The lid of a gel electrophoresis cell carries two 4 mm sockets for the positive side, up to 600 V. This part holds them upright on the lid and serves as a handle. We need 300 a year.

Datum: lid's top face, midway between the sockets; x runs toward the lid's near end, y across it.

- Lid: 5 mm acrylic, with 13 mm holes at y = ±9.525.
- Sockets: soft boots 9.5 mm across, pushed in from above, noses level with the datum. A barb widens to 11.5 mm at 3 mm height; a 13.5 mm collar starts at 30 mm.
- Each socket snaps in and floats 0.5 mm all round to find its pin.
- Push or pull: 40 N over the lid's three sockets, 13 N each. One hand may lift with 40 N here.
- Keep clear of a 21 mm hole at x = 28.
- Mark the positive side visibly.
- TBE splashes, mild detergent, 4 to 50 °C.

Two sockets must snap in and float, and the part must also serve as a handle, so I make one solid block, 17 x 35 x 30 mm. It is milled from red cast acrylic, which marks the positive side and can be solvent-cemented to the lid. It is annealed first, since machined acrylic crazes at the cement.

The bores are 10.5 mm, which gives the 9.5 mm boots their 0.5 mm of float. Underneath, each opens into a pocket 13 mm across and 3.3 mm deep. The barb springs out there and catches on the ledge, with 0.3 mm of room above it. The collar rests on the top face. Cast sheet can vary by a tenth of its thickness, 3 mm here, so the block is faced to 30 mm from thicker stock.

The pockets leave about 326 mm² of foot for the cement. A straight pull of 40 N gives 40/326 = 0.12 MPa. Finger and thumb can grip the flat ends, 35 mm apart, and the block stops 9 mm short of the 21 mm hole.

CAD program (FreeCAD, mm):

```python
"""Red holder."""

import FreeCAD as App
import Part
from FreeCAD import Vector

PIN_PAIR = 19.05
RED_PINS = (-PIN_PAIR / 2, PIN_PAIR / 2)
HOLDER_L, HOLDER_W, HOLDER_H, HOLDER_R = 17, 35, 30, 2
HOLDER_HOLE = 10.5
BARB_ROOM = (13, 3.3)


def plate(length, width, thickness, corner=0, holes=()):
    """A flat piece on z = 0; holes are (x, y, diameter)."""
    p = Part.makeBox(length, width, thickness, Vector(-length / 2, -width / 2, 0))
    if corner:
        p = p.makeFillet(corner, [e for e in p.Edges if e.BoundBox.ZLength > thickness / 2])
    for x, y, d in holes:
        p = p.cut(Part.makeCylinder(d / 2, thickness, Vector(x, y, 0)))
    return p


pins = RED_PINS

p = plate(HOLDER_L, HOLDER_W, HOLDER_H, HOLDER_R, [(0, y, HOLDER_HOLE) for y in pins])
for y in pins:
    p = p.cut(Part.makeCylinder(BARB_ROOM[0] / 2, BARB_ROOM[1], Vector(0, y, 0)))

result = p
Part.show(result)
```
